Design the adapter between a stage's bearing housing and its servo. All positions are from the common axis of screw and motor.

The housing is 65 wide and its top lies 18 above the axis. It has a spigot 38 across (0.03 under) and 2.5 long, M3 threads at ±27.5 across and ±9 up, and a 3 mm pin standing out 5 at −28.5. The motor has a 60 square flange, pilot 50 by 3, four M5 screws on a 70 circle with 12 of thread to spare, and a shaft 14 by 30.

The screw's end lies 17 inside the housing's rear face. The coupling hub that grips the motor shaft reaches from 1 outside that face to 10 inside. The machine bed is 32 below the axis. Peak torque is 1.9 N m. Dry hall, 200 a year.

Thickness comes first. Below 13 the 30 mm shaft would hit the screw's end; above 20 it would no longer fill the coupling hub. At 16 the shaft reaches 14 into the housing, 3 short of the screw. Behind the 4 deep pilot recess the 38 bore still has 12 of length, and the motor screws get their full 12 of thread.

Both registers, 38 H7 and 50 H7, are bored in one set-up, because any offset between them goes straight into the coupling. The plate is milled from 6061.

The M3 heads are sunk 3.5 so that the motor's flange lies flat over them. This means the motor comes off before the plate. The pin's hole is 3.1: it only clocks the plate, while the spigot centres it.

The lower edge stays 0.3 above the bed, so the plate never carries the stage.

CAD program (FreeCAD, mm):

```python
"""Motor plate. Origin: on the screw's axis, in the face that meets the housing."""

import math

import FreeCAD as App
import Part
from FreeCAD import Vector

WIDTH = 65
HEIGHT = 50
AXIS_Z = 32  # screw and motor
PLATE_Y = 509
MOTOR_Y = 525
HALF = WIDTH / 2
TOP = HEIGHT - AXIS_Z
LEAD_IN = 0.5  # chamfer on both bores
FOOT_GAP = 0.3  # the plate stays off the machine bed
CLEARANCE = {2: 2.4, 2.5: 2.9, 3: 3.4, 4: 4.5, 5: 5.5}
COUNTERBORE = {2.5: 5, 3: 6, 4: 7.5, 5: 10}
SPIGOT_D = 38
PLATE_T = MOTOR_Y - PLATE_Y
PLATE_SCREW_X = 27.5
PLATE_SCREW_Z = 9
PLATE_SINK = 3.5
PIN_X = -28.5
PIN_HOLE = 3.1
MOTOR_W = 60
PILOT_D = 50
PILOT_DEEP = 4
MOTOR_PCD = 70
FRONT = Vector(0, -1, 0)
REAR = Vector(0, 1, 0)


def both(corners):
    """The right half of a section, bottom to top, completed by its mirror image."""
    return corners + [(-u, v, r) for u, v, r in reversed(corners)]


def outline(corners):
    """A face in x and z through corners (u, v, radius)."""
    points = [Vector(u, 0, v) for u, v, radius in corners]
    arcs = []
    for i, (u, v, radius) in enumerate(corners):
        point = points[i]
        back = (points[i - 1] - point).normalize()
        ahead = (points[(i + 1) % len(points)] - point).normalize()
        half_angle = back.getAngle(ahead) / 2
        tangent = radius / math.tan(half_angle)
        inward = (back + ahead).normalize()
        middle = point + inward * (radius / math.sin(half_angle) - radius)
        arcs.append((point + back * tangent, middle, point + ahead * tangent))
    edges = []
    for i, arc in enumerate(arcs):
        edges.append(Part.LineSegment(arcs[i - 1][2], arc[0]).toShape())
        edges.append(Part.Arc(*arc).toShape())
    return Part.Face(Part.Wire(edges))


def mirrored(x, y, z):
    return [Vector(x, y, z), Vector(-x, y, z)]


def four(x, y, z):
    """Four points about the y axis."""
    return mirrored(x, y, z) + mirrored(x, y, -z)


def on_circle(diameter, angle, y=0):
    return four(diameter / 2 * math.cos(math.radians(angle)), y, diameter / 2 * math.sin(math.radians(angle)))


def hole(part, point, way, diameter, deep, lead_in=0):
    """Cut a hole at the point; way points out of the work."""
    inward = way * -1
    part = part.cut(Part.makeCylinder(diameter / 2, deep, point, inward))
    if lead_in:
        part = part.cut(Part.makeCone(diameter / 2 + lead_in, diameter / 2, lead_in, point, inward))
    return part


def counterbored(part, point, way, size, sink, deep):
    part = hole(part, point, way, COUNTERBORE[size], sink)
    return hole(part, point, way, CLEARANCE[size], deep)


PLATE_OUTLINE = both([(HALF, FOOT_GAP - AXIS_Z, 0.5), (HALF, TOP - 2.5, 2), (MOTOR_W / 2, TOP, 3.5), (MOTOR_W / 2, MOTOR_W / 2, 2)])

plate = outline(PLATE_OUTLINE).extrude(REAR * PLATE_T)
plate = hole(plate, Vector(0, 0, 0), FRONT, SPIGOT_D, PLATE_T, LEAD_IN)  # H7
plate = hole(plate, Vector(0, PLATE_T, 0), REAR, PILOT_D, PILOT_DEEP, LEAD_IN)  # H7, for the pilot of a 60 mm servo flange
for point in on_circle(MOTOR_PCD, 45, PLATE_T):
    plate = hole(plate, point, REAR, 5, PLATE_T)
for point in four(PLATE_SCREW_X, PLATE_T, PLATE_SCREW_Z):
    plate = counterbored(plate, point, REAR, 3, PLATE_SINK, PLATE_T)
plate = hole(plate, Vector(PIN_X, PLATE_T, 0), REAR, PIN_HOLE, PLATE_T)

result = plate.removeSplitter()
Part.show(result)
```
